Behind the main spar of a 2 m glider, each foam wing has a second, shorter one that also plugs the wing into the fuselage. It lies in the wing, passes an 8.2 mm hole at the root face, crosses the fuselage and ends in a socket that reaches from 88 to 100 mm inboard of that face. The socket's bore widens from 8.2 mm at its mouth to 9.2 mm at its end, because the two wings stand at 2.4 degrees to each other. Its share of the bending is 6 N m at the root; the wing is pulled off and refitted every flying day, and 4,000 spars are needed a year.

The holes fix an outside diameter of 8 mm, which leaves wall, length and material. A tube with a 1 mm wall has a section modulus of 34 mm³, so 6 N m gives about 175 MPa. Aluminium 7075-T6 yields at roughly 500 MPa. A solid bar would weigh more than twice as much for strength that is not needed.

The tube is 379 mm long. Of that, 99 mm stands inboard of the root, which fills 11 mm of the socket and stops short of its end. The other 280 mm is glued into the wing, where the foam takes the moment as a couple of about 43 N on each half, some 0.04 MPa.

Drawn tube is sawn to length. The inboard end gets a 0.5 mm chamfer on the lathe, so that it finds its hole and socket.

The part in FreeCAD (millimetres):

```python
"""Rear spar. Z runs outboard from its inboard end, and the root face lies at z = 99."""

import FreeCAD as App
import Part
from FreeCAD import Vector

# d, wall, x, z, end
SPARS = [(10, 1, 58, 10, 640), (8, 1, 88, 9, 280)]  # carbon and aluminium, for 28 N m at the root
SPAR_STUB = 99
SPAR_LEAD = 0.5


def make_rod(d, length, wall=0):
    rod = Part.makeCylinder(d / 2, length)
    if wall:
        rod = rod.cut(Part.makeCylinder(d / 2 - wall, length))
    return rod


d, wall, x, z, end = SPARS[1]

tube = make_rod(d, end + SPAR_STUB, wall)
lead_edges = [
    e for e in tube.Edges
    if isinstance(e.Curve, Part.Circle)
    and abs(e.Curve.Radius - d / 2) < 1e-6
    and abs(e.CenterOfMass.z) < 1e-6
]
tube = tube.makeChamfer(SPAR_LEAD, lead_edges)

result = tube
Part.show(result)
```
